This part closes the front of a robot's tool box and carries a two-finger gripper. Datum: x forward from the wrist axis, y sideways, z up, in mm.

- Tool box: 56 x 48 outside, corners of 6, front edge at x = 63.5; M3 threads behind it at y = ±22.5, z = ±18.5.
- Servo, hanging below: shaft at (83.5, −12.75), body 40 x 20 with its top at z = 5.7, lugs' upper face at z = 0. Lug screws, 2.9 mm self-tapping, at x = 78.5 and 88.5, y = 21.25 and −26.75. Its horn is 20 across and turns up to z = 11.15.
- Idle arm: M3 pivot screw at (83.5, 12.75); the arm runs above z = 11.15.
- Outer links: 4.46 mm pins at (83.5, ±35.5), turning in this part; links above z = 11.15 and below z = 5.85.
- Fingers swing beyond x = 100.
- Load: 300 g at x = 139.
- 100 a year.

A flange, a shelf and two servo seats in one piece suit printing at this volume. I print it solid in ABS, standing on the flange, with supports.

The shelf lies from z = 6 to 11. That leaves 0.15 mm to the links on each side and 0.3 mm over the servo. It widens to about 80 mm at the outer pins and ends at x = 97, clear of the fingers. The flange is 3 mm thick, with countersunk holes.

Standing print means the load pulls across the layers. At the flange, 2.9 N x 72.5 mm = 210 N mm on a section 55 x 5 mm gives about 0.9 MPa, low enough.

Two blocks under the shelf bring the servo's lugs to z = 0 and give its screws 8.5 mm deep pilot holes. A 22 mm hole clears the horn. The link pivots are reamed to 4.5 mm after printing, because their play reaches the jaws. A 4 mm hole takes a threaded insert for the idle arm.

CAD program (CadQuery, mm):

```python
"""Gripper frame."""

import cadquery as cq

CLEAR = {2.2: 2.6, 2.5: 2.9, 3: 3.4, 4: 4.5, 5: 5.5}
PILOT = {2.2: 1.7, 2.9: 2.3}  # for screws that cut their own thread
TOOL_FACE = 41
TOOL_W = 56
TOOL_H = 48
TOOL_CORNER = 6
TOOL_LAYERS = (6.5, 16, 3)
TOOL_SCREWS = [(a * 22.5, b * 18.5) for a in (1, -1) for b in (1, -1)]
TOOL_FRONT = TOOL_FACE + sum(TOOL_LAYERS)
PIVOT_X = 83.5
FRAME_Z = 6
FRAME_T = 5
SECTOR_MODULE = 1.5
SECTOR_TEETH = 17
SECTOR_Y, LINK_Y = SECTOR_MODULE * SECTOR_TEETH / 2, 35.5
PIVOT_HOLE = 4.5
SERVO = (40, 20, 35.5)
SERVO_AXIS = 10
SERVO_FLANGE_Z = 0
SERVO_HOLES = (48, 10)

SERVO_MID = -SECTOR_Y - SERVO_AXIS + SERVO[0] / 2
SERVO_SCREWS = [(PIVOT_X + a * SERVO_HOLES[1] / 2, SERVO_MID + b * SERVO_HOLES[0] / 2) for a in (1, -1) for b in (1, -1)]

face = cq.Workplane("YZ", origin=(TOOL_FRONT, 0, 0))
plate = (
    face.rect(TOOL_W, TOOL_H)
    .extrude(-TOOL_LAYERS[2])
    .edges("|X")
    .fillet(TOOL_CORNER)
    .faces(">X")
    .edges()
    .chamfer(0.6)
)

half = [
    (TOOL_FRONT, TOOL_W / 2 - 0.7),
    (PIVOT_X - 5, LINK_Y + 4.7),
    (PIVOT_X + 7, LINK_Y + 4.7),
    (PIVOT_X + 13.5, LINK_Y - 5),
]
deck = (
    cq.Workplane("XY", origin=(0, 0, FRAME_Z))
    .polyline(half + [(x, -y) for x, y in reversed(half)])
    .close()
    .extrude(FRAME_T)
    .edges("|Z and (not <X)")
    .fillet(3)
)

# the servo's seats
seats = (
    cq.Workplane("XY", origin=(TOOL_FRONT, SERVO_MID, SERVO_FLANGE_Z))
    .pushPoints([(0, s * (SERVO_HOLES[0] / 2 - 0.3)) for s in (1, -1)])
    .box(PIVOT_X + SERVO[1] / 2 - TOOL_FRONT, 6.6, FRAME_Z - SERVO_FLANGE_Z, centered=(False, True, False))
)

frame = (
    plate.union(deck)
    .union(seats)
    .copyWorkplane(cq.Workplane("XY", origin=(0, 0, FRAME_Z)))
    .pushPoints([(PIVOT_X, -SECTOR_Y)])
    .circle(22 / 2)
    .pushPoints([(PIVOT_X, SECTOR_Y)])
    .circle(4 / 2)
    .pushPoints([(PIVOT_X, LINK_Y), (PIVOT_X, -LINK_Y)])
    .circle(PIVOT_HOLE / 2)
    .cutBlind(FRAME_T)
    .copyWorkplane(cq.Workplane("XY", origin=(0, 0, SERVO_FLANGE_Z)))
    .pushPoints(SERVO_SCREWS)
    .circle(PILOT[2.9] / 2)
    .cutBlind(8.5)
    .copyWorkplane(cq.Workplane("YZ", origin=(TOOL_FRONT, 0, 0)))
    .pushPoints(TOOL_SCREWS)
    .cskHole(CLEAR[3], 2 * 1.12 * 3, 90)
)

result = frame
```
